A linear carriage is pulled by a toothed belt that runs beside it. This part fills the space between carriage plate and belt, and presses the belt into a toothed jaw on its far side. Datum: the carriage plate's face, at the clamp's centre.

- Belt: 15 mm wide, with a back 1.7 mm thick. Its toothed face lies 14.65 mm from the plate, teeth away from it.
- Jaw: 60 x 35 mm, with four M4 threads on 30 x 26 mm. The screws come through the carriage plate.
- The carriage plate ends 28.5 mm from the clamp's centre. There a fixed 18 mm buffer, centred 3 mm on the belt's side of the datum, must strike plate and block together with up to 2.4 kN.

The belt pulls with up to 500 N. Quantity: 300 a year.

Thickness follows from the belt's position: 14.65 mm brings the block's face level with the belt's toothed face. A groove 15.4 mm wide and 1.6 mm deep takes the belt's 1.7 mm back, so tightening the screws squeezes the belt by 0.1 mm into the jaw. The teeth then carry the 500 N, and the groove's sides keep the belt straight.

The block is 57 mm long, which puts its end 28.5 mm from the centre, flush with the carriage plate. The buffer therefore lands on one continuous face, and the thin edge of the plate doesn't take the blow alone. Its 35 mm width matches the jaw.

Four 4.5 mm clearance holes let the screws pass straight to the jaw's threads. It is a plain 6061 block, milled in two set-ups.

The model, in CadQuery:

```python
"""X belt block. The origin lies level with the belt's toothed face, at the clamp's centre; the carriage plate's face is at y = 14.65, and the belt runs along x."""

import cadquery as cq

REACH_MIN = 240
OVERRUN = 5
CLEAR = {3: 3.4, 4: 4.5, 5: 5.5, 6: 6.6, 8: 9, 10: 11, 12: 13.5}
BLOCK_H = 24
BUFFER_H = 18
BELT_5M = (5, 15, 1.7, 1.95, 2.9, 1.5)
PULLEY_D = 30.7
JAW_W = 35
JAW_SCREWS = 26
BEAM_ROOT = -56
X_MOTOR_Y = -6
X_JAW_AT = 132.5
X_JAW_L = 60
CARRIAGE_END = REACH_MIN - OVERRUN + BEAM_ROOT - BUFFER_H

X_LAND_Y = X_MOTOR_Y + PULLEY_D / 2


def make_x_belt_block():
    belt_slot = cq.Workplane("XY").box(
        X_JAW_L, BELT_5M[2] - 0.1, BELT_5M[1] + 0.4, centered=(True, False, True)
    )
    return (
        cq.Workplane("XZ")
        .rect(2 * (CARRIAGE_END - X_JAW_AT), JAW_W)  # flush with the carriage's end, where both meet the buffer
        .extrude(X_LAND_Y - BLOCK_H)
        .edges("|Y")
        .fillet(2)
        .cut(belt_slot)
        .rarray(X_JAW_L / 2, JAW_SCREWS, 2, 2)
        .circle(CLEAR[4] / 2)
        .cutBlind(X_LAND_Y - BLOCK_H)
    )


result = make_x_belt_block()
```
